- Seals the lid over a hatch in the flat deck of a desert rover's electronics box. The lid is opened by hand to reach the batteries.
- Hatch corners (x forward, y out from the deck's centreline, mm): (-276, 52), (186, 52), (186, 118), (68, 236), (-276, 236), rounded to 8 mm. The second hatch is its mirror image.
- Four hand screws close the lid. Their shoulders, 7 mm across, stand on the deck and stop the lid 3 mm above it. They are at (-289, 72), (-270, 249), (72, 249) and (199, 82).
- The lid is thin sheet, stiffened inside the hatch. Keep the closing force to about 60 N a screw.
- Blowing dust outside, slight overpressure inside.
- Four a year.

The gap is fixed at 3 mm, so the free thickness decides the seal. I take 5 mm of soft closed-cell foam, squeezed by 40%, which leaves some squeeze where the lid bows between its screws.

The inner edge follows the hatch. The band is 8 mm wide: its outer edge then passes the screws' shoulders by 1.5 mm, and a band of 10 mm would foul them. The outer corners have a 16 mm radius, so the width stays the same round the bends.

Foam that presses with 15 to 20 kPa at a third squeezed gives about 10,000 mm² × 0.02 N/mm² = 200 N, or 50 N a screw on average. The screws don't share it evenly: the band's centre lies at y = 136, so the two screws at y = 72 and 82 take 200 N × (249 - 136) / (249 - 77) = 131 N, or about 66 N each. That is over the 60 N, and at the full squeeze it will be somewhat more. The foam must therefore be softer than this: at most 18 kPa at 40% squeezed, which gives 180 N in all and 59 N on each of these two, to be checked on the first lid.

It is laser-cut in one closed piece, so there is no joint to leak. The shape is flat and the same from both sides; turned over, it fits the mirrored hatch.

The part in OpenSCAD (millimetres):

```openscad
// Lid gasket.

$fn = 96;

FOAM_T = 5;
GASKET_W = 8;
HATCH = [[-276, 52], [186, 52], [186, 118], [68, 236], [-276, 236]];
CORNER_R = 8;

// The hatch outline with rounded corners, every side moved outward by grow.
module outline(grow = 0) {
    offset(r = CORNER_R + grow)
        offset(delta = -CORNER_R)
            polygon(HATCH);
}

linear_extrude(height = FOAM_T, center = true)
    difference() {
        outline(GASKET_W);
        outline();
    }
```
